This shaft carries a 40 g fan rotor at about 900 rpm. Heights are from its lower end, z = 0, which stands on a flat polyester washer; mm.

- Bearing: oil-filled bronze, bore Ø3.00, z 3 to 11. Play 0.01 to 0.06.
- Retaining washer: polyester, 0.2 thick, slit, bore Ø2.7, lying at z 2.8 to 3.0. The shaft is pushed down through it once. After that the rotor may lift by no more than 1.5, and the washer must not rub in normal running.
- A fixed ring with a Ø3.5 hole at z 11.6 to 12.6.
- Plastic hub, moulded round the upper end: z 13.3 to 18, closed on top. It must not turn or slip on the shaft.
- Needed: 100,000 a year.

Wear in the bearing and on the washer below decides the material: stainless steel 420, turned, hardened and ground to 2.985 mm. That leaves 0.015 mm of play.

The lower end is rounded with a 1.3 mm radius. It rubs on a small spot near the axis, where friction has little lever, and it spreads the slit washer on the way in.

A groove, 2.2 mm across, runs from z 1.6 to 3.6. The washer sits in it with room on all sides. If the rotor lifts, the groove's lower edge meets the washer after 1.2 mm. In normal running the bearing supports 7.4 mm of full diameter.

The shaft is 17 mm long, so the hub closes over its end with 1 mm of plastic. The last 3.5 mm are knurled to 3.1 mm, and all of that lies inside the hub, where it keeps the hub from turning or slipping.

CAD program (CadQuery, mm):

```python
"""Shaft. From its domed tip; the far end is knurled."""

import cadquery as cq

BEARING_BORE = 3
SHAFT_PLAY, SHAFT_L, TIP_R, GROOVE_D, GROOVE_Z = 0.015, 17, 1.3, 2.2, (1.6, 3.6)
KNURL_D, KNURL_L = 3.1, 3.5
SHAFT_D = BEARING_BORE - SHAFT_PLAY

result = (
    cq.Workplane("XZ")
    .moveTo(0, 0)
    .lineTo(SHAFT_D / 2 - TIP_R, 0)
    .tangentArcPoint((SHAFT_D / 2, TIP_R), relative=False)
    .lineTo(SHAFT_D / 2, GROOVE_Z[0])
    .lineTo(GROOVE_D / 2, GROOVE_Z[0])
    .lineTo(GROOVE_D / 2, GROOVE_Z[1])
    .lineTo(SHAFT_D / 2, GROOVE_Z[1])
    .lineTo(SHAFT_D / 2, SHAFT_L - KNURL_L)
    .lineTo(KNURL_D / 2, SHAFT_L - KNURL_L)
    .lineTo(KNURL_D / 2, SHAFT_L)
    .lineTo(0, SHAFT_L)
    .close()
    .revolve(360, (0, 0), (0, 1))
)
```
